In a hand-cranked rolling machine, two parallel shafts 125 mm apart must turn in opposite directions at the same speed. A 10-tooth pinion (module 4, 20°, profile shift 0.5, 29 mm wide) drives the lower shaft from 84.15 mm away and turns three times for each turn of the shafts. Design one gear that serves on both. Each shaft has a 54.97 mm seat with a 16 mm wide key that stands 4 mm proud, and the teeth must mesh when the two keys face each other. The frames on either side are 32.5 mm apart. At worst the pinion puts 1,080 N m into the lower gear, which passes half of it on. It runs in grease that is renewed only at overhaul, and 300 are needed a year.

Three to one from a 10-tooth pinion gives 30 teeth. Two such gears would normally run at 120 mm centres, so the teeth are shifted by 0.71 module to suit 125 mm. The tip diameter is 132.2 mm.

The pinion pushes with 1,080 N m / 63.1 mm = 17 kN, on teeth 28 mm wide. That calls for 16MnCr5: turned, broached, hobbed and hardened, with the bore ground afterwards. The teeth are thinned by 0.15 mm for backlash.

The keyway lies a quarter of a tooth pitch, 3°, off a tooth. With the keys facing, the two gears are then half a pitch apart and mesh, so one part number does for both shafts. That holds only while both gears face the same way: with one turned over, tooth meets tooth, and it goes on only with the shafts 6° out of step. The two faces otherwise look alike, so a dot, 3 mm across and 1 mm deep, is drilled before hardening between hub and teeth, on the face from which the nearest tooth lies anticlockwise of the keyway; both dots go toward the same frame. The keyway is 0.1 mm wider than the key so that it still slides on after hardening.

The hub is 72 mm across and 32.1 mm long, which leaves 0.2 mm at each end of the gap.

CAD program (FreeCAD, mm):

```python
"""Roll gear."""

from math import acos, cos, degrees, pi, radians, sin, tan

import FreeCAD as App
import Part
from FreeCAD import Vector


def polar(r, angle):
    return Vector(r * cos(radians(angle)), r * sin(radians(angle)), 0)


GAP = 32.5
MODULE, BACKLASH = 4, 0.15
ROLL_GEAR = (30, 0.71, 132.2)
FLOAT = 0.2  # end play
ROLL_GEAR_W = 28
ROLL_GEAR_BORE = 55
HUB_D = 72
HUB_W = GAP - 2 * FLOAT
TIMING = 90 / ROLL_GEAR[0]  # keyway a quarter pitch off a tooth, so that both roll gears are alike
GEAR_KEY = (16, 10, 26, 6)
KEY_ROOM = 0.3
KEYWAY_R = 0.5
KEY_PLAY = 0.1  # the hubs' keyways are broached this much wider than their keys
MARK = (3, 1, 47)  # dot that goes toward the same frame on both shafts: diameter, depth, distance from the axis

Z = Vector(0, 0, 1)


def centred_cylinder(d, length):
    return Part.makeCylinder(d / 2, length, Vector(0, 0, -length / 2))


def spur(teeth, shift, tip_d, width):
    """A 20 degree involute gear, with a tooth on +x."""
    pitch_r, pressure = MODULE * teeth / 2, radians(20)
    base_r, root_r = pitch_r * cos(pressure), pitch_r - (1.25 - shift) * MODULE
    thickness = MODULE * (pi / 2 + 2 * shift * tan(pressure)) - BACKLASH

    def half_angle(r):
        roll = acos(min(1, base_r / r))
        return degrees(thickness / (2 * pitch_r) + tan(pressure) - pressure - tan(roll) + roll)

    start = max(base_r, root_r - 0.2)
    flank = [polar(r, half_angle(r)) for r in (start + (tip_d / 2 - start) * (i / 5) ** 1.6 for i in range(6))]
    other = [Vector(p.x, -p.y, 0) for p in flank]
    flank_curve, other_curve = Part.BSplineCurve(), Part.BSplineCurve()
    flank_curve.interpolate(flank)
    other_curve.interpolate(other[::-1])
    outline = Part.Wire([
        flank_curve.toShape(),
        Part.Arc(flank[-1], Vector(tip_d / 2, 0, 0), other[-1]).toShape(),
        other_curve.toShape(),
        Part.LineSegment(other[0], flank[0]).toShape(),
    ])
    profile = Part.Face(outline)
    tooth = profile.extrude(Z * (width / 2)).fuse(profile.extrude(Z * (-width / 2))).removeSplitter()
    ring = [tooth.rotated(Vector(0, 0, 0), Z, 360 * i / teeth) for i in range(teeth)]
    return centred_cylinder(2 * root_r, width).multiFuse(ring).removeSplitter()


def keyway_reach(d, key):
    return d / 2 + key[1] - key[3] + KEY_ROOM


def keyed_bore(d, key, length):
    width = key[0] + KEY_PLAY
    keyway = Part.makeBox(keyway_reach(d, key), width, length, Vector(0, -width / 2, -length / 2))
    upright = [e for e in keyway.Edges if abs(e.tangentAt(e.FirstParameter).z) > 0.5]
    keyway = keyway.makeFillet(KEYWAY_R, upright)
    return centred_cylinder(d, length).fuse(keyway)


gear = spur(*ROLL_GEAR, ROLL_GEAR_W).rotated(Vector(0, 0, 0), Z, TIMING)
gear = gear.fuse(centred_cylinder(HUB_D, HUB_W))
gear = gear.cut(keyed_bore(ROLL_GEAR_BORE, GEAR_KEY, 2 * HUB_W))
gear = gear.cut(Part.makeCylinder(MARK[0] / 2, MARK[1], Vector(-MARK[2], 0, ROLL_GEAR_W / 2 - MARK[1])))

result = gear.removeSplitter()
Part.show(result)
```
